- Closes a stepping motor's rear and centres its rear bearing. The air gap is only 0.05 mm.
- Datum: the axis and the stator's rear face; distances run rearward.
- Stator: 42 mm square, bore 26 H6. The rotor ends 2.2 mm inside its rear face.
- Bearing: 16 mm outside, at 0.6 to 5.6 mm, sliding. Behind it a wave washer, 0.9 mm fitted, and a shim, nominally 0.5 mm.
- Windings: an octagon with flats at 18.9 mm and a 28.2 mm bore, 4.6 mm high; pegs at six of its corners reach 5 mm.
- Four M3 × 32 pan-head screws on a 31 mm square, heads 5.6 mm across and 2.4 high, undersides at 6 mm. Nothing may stand proud.
- Connector board: 20.2 mm wide, 15.5 to 28.6 mm above the axis, back at 5.5 mm; its pins' tails reach 6.3 mm. Two arms from the stator, 20.3 mm across, carry it. Plugging in pushes it rearward.
- A hood 22 mm wide, 21 to 29.8 mm above the axis, ends at 7.3 mm; its back needs closing.
- Depth up to 10 mm. 50,000 a year.

The bearing has to run true to the stator bore, so the cap centres in that bore by a spigot of 25.994 mm. It is 1.2 mm high and bears on two 0.5 mm sheets. The spigot and the 16.005 mm bearing pocket are turned in one chucking, which keeps their axes together. The pocket's floor lies 7 mm behind the stator, where bearing, washer and shim end.

The rim and the rear hole are turned too; the rest can stay as cast in A380, with 3° of draft inside and 1.5° on the outer walls. The cap is 8.5 mm deep and leaves 6.8 mm for the windings. Screw recesses 2.5 mm deep hide the heads by 0.1 mm, with bosses round them in the hollow.

The upper wall has a notch 20.6 mm wide for the board. Behind it a tab 1.2 mm thick rises to close the hood. Two ribs on the tab end 0.15 mm behind the board and take the plug's push, which would otherwise load the board's own fixing.

CAD program (build123d, mm):

```python
"""Rear cap. Z runs from its outer face toward the stator, whose rear face lies at CAP_L; Y is up.

STACK_END, BODY_L, BEARING_SEAT, WASHER_AT and BOARD_AT count from the motor's front face toward the rear.
"""

import functools
import math
from build123d import *

FRAME = 42
CORNER_D = 54  # the circle that cuts the frame's corners
CORNER_BLEND = 1.5
SCREW_SQUARE = 31  # NEMA 17
CAP_L = 8.5
SHEET = 0.5
STATOR_SHEETS = 44  # the die gauges the strip and adds or drops a sheet, which holds the stack within 0.25
STACK_L = STATOR_SHEETS * SHEET
STACK_END = CAP_L + STACK_L
BODY_L = STACK_END + CAP_L
POLES = 8
POLE_PITCH = 360 / POLES
BEARING_W = 5
WAVE_HIGH = 0.9  # fitted; 1.88 free, so it presses with 20 N
SHIM_T = 0.5  # picked from 0.1 to 1.2 by the gauged stack and rotor; stack, bearings, shoulders and caps stray by -0.35 to +0.6
BEARING_SEAT = 2
BEARING_SPAN = 24.1  # between the shaft's shoulders, whatever the sheets and the magnet measure
WASHER_AT = BEARING_SEAT + BEARING_SPAN + 2 * BEARING_W
STOCK = 0.3  # on the castings' turned faces
OUTER_DRAFT = 1.5
INNER_DRAFT = 3
ROOM = 19.3  # from the axis to the flats of the coils' room
ROOM_CORNER = 2
CAST_FILLET = 0.8
SPIGOT_D = 25.994  # centres the cap in the stator's bore
SPIGOT_H = 1.2  # its cylinder bears on two sheets
SPIGOT_LEAD = 0.2
SPIGOT_RELIEF = 0.2
SPIGOT_BORE = 22
POCKET_D = 16.005  # centres the sliding outer ring within 0.01
POCKET_MOUTH = 7.5  # from the outer face
LEAD_IN = 0.3
REAR_FLOOR = 1.7
REAR_HOLE_D = 8
SHIM_SEAT = BODY_L - WASHER_AT - WAVE_HIGH - SHIM_T
CORED_HOLE_D = 3.2  # for a tie screw, at its narrow end
HEAD_RECESS_D = 6.2
HEAD_RECESS_DEEP = 2.5
HEAD_BOSS_D = 8.6
HEAD_BOSS_H = 3.6
NOTCH_W = 20.6  # lets the board and its arms out
TAB_T = 1.2
RIB_W = 2  # two ribs back the board against the plug's push; they enter the hood with 0.5 to spare a side
RIB_X = 8.9
RIB_LOW = 22.2
RIB_TOP = 28.6
RIB_PLAY = 0.15  # to the board's back
POST_H = 4.5
HOOD_W = 22
HOOD_H = 8.8
BOARD_T = 1
BOARD_LOW = 15.5
BOARD_AT = STACK_END + POST_H
UP = (Align.CENTER, Align.CENTER, Align.MIN)


def slope(degrees):
    return math.tan(math.radians(degrees))


def ring(*corners):
    """Half section for a revolve about Z; a corner is (radius, z), or (radius, z, its rounding)."""
    with BuildSketch(Plane.XZ) as section:
        Polygon(*[corner[:2] for corner in corners], align=None)
        for r, z, rounding in (corner for corner in corners if len(corner) > 2):
            fillet(vertices().sort_by_distance((r, z))[0], rounding)
    return section.sketch


def upright(part):
    """The faces that run along Z, which take the draft."""
    return [f for f in part.faces() if abs(f.normal_at().Z) < 1e-6]


SCREWS = [(x * SCREW_SQUARE / 2, y * SCREW_SQUARE / 2) for x, y in ((1, 1), (-1, 1), (-1, -1), (1, -1))]


def frame_outline():
    with BuildSketch() as outline:
        Rectangle(FRAME, FRAME)
        Circle(CORNER_D / 2, mode=Mode.INTERSECT)
        fillet(outline.vertices(), CORNER_BLEND)
    return outline.sketch


def coil_room(floor):
    """The octagonal hollow round the bearing boss, as cast."""
    boss = SPIGOT_D / 2 + STOCK
    top = CAP_L + SPIGOT_H + STOCK
    with BuildPart() as room:
        with BuildSketch(Plane.XY.offset(floor)) as section:
            RegularPolygon(ROOM, POLES, major_radius=False, rotation=POLE_PITCH / 2)
            fillet(section.vertices(), ROOM_CORNER)
            Circle(boss, mode=Mode.SUBTRACT)
        extrude(amount=top - floor)
        draft(upright(room.part), Plane.XY.offset(CAP_L + STOCK), -INNER_DRAFT)
        fillet(room.edges().group_by(Axis.Z)[0], CAST_FILLET)
    return room.part


def cap_block(face):
    """The cap's outside as cast, with the stock on its rim and spigot."""
    with BuildPart() as block:
        with BuildSketch(Plane.XY.offset(face)):
            add(frame_outline())
        extrude(amount=CAP_L + STOCK - face)
        draft(upright(block.part), Plane.XY.offset(CAP_L), -OUTER_DRAFT)
        with Locations((0, 0, CAP_L)):
            Cylinder(SPIGOT_D / 2 + 2 * STOCK, SPIGOT_H + STOCK, align=UP)
    return block.part


def cored_pocket(seat):
    """Steps of the cast hollow in the bearing boss, from the spigot's end down to the bearing's seat."""
    top, lean = CAP_L + SPIGOT_H + STOCK, slope(INNER_DRAFT)
    wide, pocket = SPIGOT_BORE / 2, POCKET_D / 2 - STOCK
    return [(0, top), (wide, top), (wide - 0.4, POCKET_MOUTH, CAST_FILLET), (pocket, POCKET_MOUTH), (pocket - (POCKET_MOUTH - seat) * lean, seat + STOCK, 0.5)]


def bored_pocket(seat):
    """The bearing's pocket, with its lead-in."""
    pocket = POCKET_D / 2
    return ring((0, POCKET_MOUTH), (pocket + LEAD_IN, POCKET_MOUTH), (pocket, POCKET_MOUTH - LEAD_IN), (pocket, seat), (0, seat))


def rim_cut():
    """What the lathe takes off the rim and the spigot."""
    r, top, low = SPIGOT_D / 2, CAP_L + SPIGOT_H, CAP_L - SPIGOT_RELIEF
    return ring((0, top), (r - SPIGOT_LEAD, top), (r, top - SPIGOT_LEAD), (r, low), (r + 2, low), (r + 2, CAP_L), (CORNER_D, CAP_L), (CORNER_D, top + 1), (0, top + 1))


def board_notch():
    """The gap in the rear cap's upper wall, from the tab up, as cast."""
    with BuildPart() as notch:
        with BuildSketch(Plane.XY.offset(REAR_FLOOR)):
            with Locations((0, BOARD_LOW)):
                Rectangle(NOTCH_W, FRAME / 2, align=(Align.CENTER, Align.MIN))
        extrude(amount=CAP_L)
        draft(upright(notch.part), Plane.XY.offset(REAR_FLOOR), -INNER_DRAFT)
    return notch.part


def board_tab():
    """Closes the hood's back."""
    with BuildPart() as tab:
        with BuildSketch() as outline:
            with Locations((0, ROOM)):
                Rectangle(HOOD_W, FRAME / 2 + HOOD_H - ROOM, align=(Align.CENTER, Align.MIN))
            fillet(outline.vertices().group_by(Axis.Y)[-1], 0.5)
        extrude(amount=TAB_T)
        draft(upright(tab.part), Plane.XY.offset(TAB_T), -INNER_DRAFT)
    return tab.part


def hood_room():
    """The room over the tab, up to the rim; its lower face is the hood's seat."""
    with BuildPart() as room:
        with BuildSketch(Plane.XY.offset(TAB_T)):
            with Locations((0, FRAME / 2)):
                Rectangle(HOOD_W, 2 * HOOD_H, align=(Align.CENTER, Align.MIN))
        extrude(amount=CAP_L)
        draft(upright(room.part), Plane.XY.offset(TAB_T), -OUTER_DRAFT)
    return room.part


@functools.cache
def rear_casting():
    hole, recess, tie, lean = REAR_HOLE_D / 2 - STOCK, HEAD_RECESS_D / 2, CORED_HOLE_D / 2, slope(INNER_DRAFT)
    with BuildPart() as room:
        add(coil_room(REAR_FLOOR))
        with Locations(*SCREWS):
            Cone(HEAD_BOSS_D / 2 + HEAD_BOSS_H * lean, HEAD_BOSS_D / 2, HEAD_BOSS_H, align=UP, mode=Mode.SUBTRACT)
    with BuildPart() as ribs:
        with BuildSketch(Plane.XY.offset(TAB_T)):
            with Locations((RIB_X, RIB_LOW), (-RIB_X, RIB_LOW)):
                Rectangle(RIB_W, RIB_TOP - RIB_LOW, align=(Align.CENTER, Align.MIN))
        extrude(amount=BODY_L - BOARD_AT - BOARD_T - TAB_T - RIB_PLAY, taper=INNER_DRAFT)
        chamfer(ribs.edges().group_by(Axis.Z)[-1], LEAD_IN)
    with BuildPart() as cap:
        add(cap_block(0))
        fillet(cap.faces().sort_by(Axis.Z)[0].edges(), 0.4)
        add(board_tab())
        with Locations((0, ROOM, TAB_T)):
            Box(HOOD_W, FRAME / 2 - ROOM, CAP_L + STOCK - TAB_T, align=(Align.CENTER, Align.MIN, Align.MIN))
        add(hood_room(), mode=Mode.SUBTRACT)
        add(room.part, mode=Mode.SUBTRACT)
        add(board_notch(), mode=Mode.SUBTRACT)
        add(ribs.part)
        revolve(ring(*cored_pocket(SHIM_SEAT), (hole, SHIM_SEAT + STOCK), (hole - 0.2, 0), (0, 0)), mode=Mode.SUBTRACT)
        # cored recesses and holes for the tie screws
        through = CAP_L + STOCK - HEAD_RECESS_DEEP
        with Locations(*SCREWS):
            Cone(recess + HEAD_RECESS_DEEP * lean, recess, HEAD_RECESS_DEEP, align=UP, mode=Mode.SUBTRACT)
            with Locations((0, 0, HEAD_RECESS_DEEP)):
                Cone(tie + through * lean, tie, through, align=UP, mode=Mode.SUBTRACT)
    return cap.part


with BuildPart() as cap:
    add(rear_casting())
    # rim, spigot and bearing pocket, in one chucking
    revolve(rim_cut(), mode=Mode.SUBTRACT)
    revolve(bored_pocket(SHIM_SEAT), mode=Mode.SUBTRACT)
    Hole(REAR_HOLE_D / 2)

result = cap.part
```
